Inside a covered track, this part rides on guide blocks and carries a robot outside the cover.

Datum: the track's centreline at the level of the table that it is bolted to, x along the track from this part's middle.
- Four guide blocks, 34 mm wide and 60 long, centred at x = ±60, y = ±45, tops at z = 42, each with M4 threads 26 x 26 mm apart. The +y pair needs sideways location.
- Ball nut on the axis z = 32: body 36 x 50 mm, flange on the +x side with four M5 on a 47 mm circle, at 30° above and below horizontal. It must find its own centre.
- Track walls out to y = ±75, slots from z = 44 to 60. Floor at z = 6. Cover from z = 61 to 78, resting on four M4-stud glides at x = ±25, y = ±25.
- Robot plate at z = 90: M8 at x = ±84, y = ±84.5.
- Rubber buffers meet the ends at y = ±40, z = 51.
- End switches stand out of the +y wall to y = 93.5, their nuts up to z = 33.5. This part passes over them near the ends of its travel.
- 660 Nm tipping, 1,050 N drive force. 300 a year.

The shape follows the slots: a table over the blocks, an arm out through each slot, and a wing up past the cover. Every part of it runs along x, so I saw 192 mm lengths from a 6063-T6 extrusion instead of milling away most of a solid block.

The arms are 12 mm thick, with 2 mm of air above and below in the slot. Tipping puts 660 / 0.169 = 3.9 kN on a wing, 22.5 mm outside the block's edge, and bends the arm at 19 MPa.

Milling then makes what must be true: the blocks' pads, a shoulder at y = 28 for the +y pair, the tops of the wings, the nut's seat and the +x end face, which brings the length to 190 mm. The nut's flange bears on that face, so it must be square to the screw. The nut hangs in a 54 mm wide lug. Its seat is 0.25 mm larger in radius than the nut, so the screw centres it before its flange is tightened. The plain end faces meet the buffers. The part is anodised.

The outsides of the wings have no threads, because nothing on this product is fixed there.

The part in FreeCAD (millimetres):

```python
"""Carriage. Cut from an extrusion; its wings come out through the slots and round the cover. The nut floats in its seat, and is tightened with the carriage run up to the screw's fixed bearings."""

import math
import FreeCAD as App
import Part
from FreeCAD import Vector

LEAD_IN = 0.5
PITCH = {2.5: 0.45, 3: 0.5, 4: 0.7, 5: 0.8, 6: 1.0, 8: 1.25}
CLEAR = {2.5: 2.9, 3: 3.4, 4: 4.5, 5: 5.5, 6: 6.6, 8: 9}
RAIL_Y = 45
BLOCK_X = 60
BLOCK_TOP = 42
BLOCK_HOLES = 26
BLOCK_HALF = 17
SCREW_Z = 32
NUT_R = 18
NUT_CIRCLE = 23.5
NUT_LENGTH = 50
NUT_FLOAT = 0.25
CROWN_HALF = 25
CARRIAGE, TABLE_LOW, TABLE_TOP, WING_IN, WING_OUT, WING_LOW, WING_TOP = 190, 46, 58, 76.5, 92.5, 38, 90
PLATE_SCREW_X = 84
PLATE_SCREWS = [(i * PLATE_SCREW_X, j * (WING_IN + WING_OUT) / 2) for i in (-1, 1) for j in (-1, 1)]
GUIDE_BLOCKS = [(i * BLOCK_X, j * RAIL_Y) for i in (-1, 1) for j in (-1, 1)]
BLOCK_SCREWS = [(x + i * BLOCK_HOLES / 2, y + j * BLOCK_HOLES / 2) for x, y in GUIDE_BLOCKS for i in (-1, 1) for j in (-1, 1)]


def tan(degrees):
    return math.tan(math.radians(degrees))


def polar(r, degrees):
    return r * math.cos(math.radians(degrees)), r * math.sin(math.radians(degrees))


def circle_of(r, angles):
    """Points on a bolt circle, at the given angles or so many at even steps."""
    return [polar(r, a) for a in (angles if isinstance(angles, tuple) else [360 * k / angles for k in range(angles)])]


def outline(points):
    """A face through corners."""
    return Part.Face(Part.makePolygon(points + points[:1]))


def half_section(points):
    """Corners (radius, z), to be revolved about z."""
    return outline([Vector(r, 0, z) for r, z in points])


def spun(points):
    return half_section(points).revolve(Vector(0, 0, 0), Vector(0, 0, 1), 360)


def rod(r, z0, z1):
    return Part.makeCylinder(r, z1 - z0, Vector(0, 0, z0))


def drilled(d, depth, counterbore=None, sunk=0, point=140):
    """A hole from z = 0 downward that ends in the drill's point; the counterbore is a diameter."""
    mouth = [(0, 0), (counterbore / 2, 0), (counterbore / 2, -sunk), (d / 2, -sunk)] if counterbore else [(0, 0), (d / 2, 0)]
    return spun([*mouth, (d / 2, -depth), (0, -depth - d / 2 * tan(90 - point / 2))])


def tapped(m, depth):
    """A blind thread from z = 0 downward, with the tapping hole below it."""
    core, below = round(m - PITCH[m] + 0.001, 1 if m > 3 else 2) / 2, depth + 1.6 * PITCH[m]
    return spun([(0, 0), (m / 2, 0), (m / 2, -depth), (core, -depth), (core, -below), (0, -below - core * tan(20))])


def lead_in(r):
    """The chamfer at the mouth of a bore that runs from z = 0 downward."""
    return spun([(0, 0), (r + LEAD_IN, 0), (r, -LEAD_IN), (0, -LEAD_IN)])


def at_each(tool, points, z=0, frame=App.Placement()):
    """Copies of a hole at points of a plane."""
    return [tool.transformed((frame * App.Placement(Vector(x, y, z), App.Rotation())).toMatrix()) for x, y in points]


ALONG_X = App.Placement(Vector(0, 0, 0), App.Rotation(Vector(1, 1, 1), 120))  # z along +x, points given as (y, z)


def carriage_corners(stock=0.0):
    """(y, z) of the extrusion, with stock on the blocks' pads, on their shoulder and on top of the wings."""
    pad_in, pad_out, lug_half, pad, top = RAIL_Y - BLOCK_HALF, RAIL_Y + BLOCK_HALF, 27, BLOCK_TOP - stock, WING_TOP + stock
    lug_side = [(lug_half - 3, 10), (lug_half, 13)]
    wing = [(pad_out, pad), (pad_out, TABLE_LOW), (WING_IN, TABLE_LOW), (WING_IN, WING_LOW), (WING_OUT - 1, WING_LOW), (WING_OUT, WING_LOW + 1), (WING_OUT, top), (WING_IN, top),
            (WING_IN, TABLE_TOP + 1), (WING_IN - 1, TABLE_TOP)]
    master = [*lug_side, (lug_half, BLOCK_TOP - 5), (pad_in + stock, BLOCK_TOP - 4), (pad_in + stock, pad), *wing]
    return master + [(-y, z) for y, z in [*lug_side, (lug_half, pad), *wing][::-1]]


NUT_SCREWS = [(y, SCREW_Z + z) for y, z in circle_of(NUT_CIRCLE, (30, 150, 210, 330))]
GLIDES = [(x, side * CROWN_HALF) for x in (-25, 25) for side in (-1, 1)]  # they carry the long cover under its webs
SCREW_AXIS = [(0, SCREW_Z)]

half = CARRIAGE / 2
carriage = outline([Vector(-half, y, z) for y, z in carriage_corners()]).extrude(Vector(CARRIAGE, 0, 0))
for tool, z in [(rod(NUT_R - 1, -half, half), 0), (rod(NUT_R + NUT_FLOAT, half - NUT_LENGTH - 2, half), 0), (lead_in(NUT_R + NUT_FLOAT), half)]:
    carriage = carriage.cut(at_each(tool, SCREW_AXIS, z, ALONG_X))
carriage = carriage.cut(at_each(tapped(5, 12), NUT_SCREWS, half, ALONG_X))
carriage = carriage.cut(at_each(drilled(CLEAR[4], TABLE_TOP - BLOCK_TOP, 8, 5), BLOCK_SCREWS, TABLE_TOP))
carriage = carriage.cut(at_each(tapped(8, 17), PLATE_SCREWS, WING_TOP) + at_each(tapped(4, 7.5), GLIDES, TABLE_TOP))

result = carriage.removeSplitter()
Part.show(result)
```
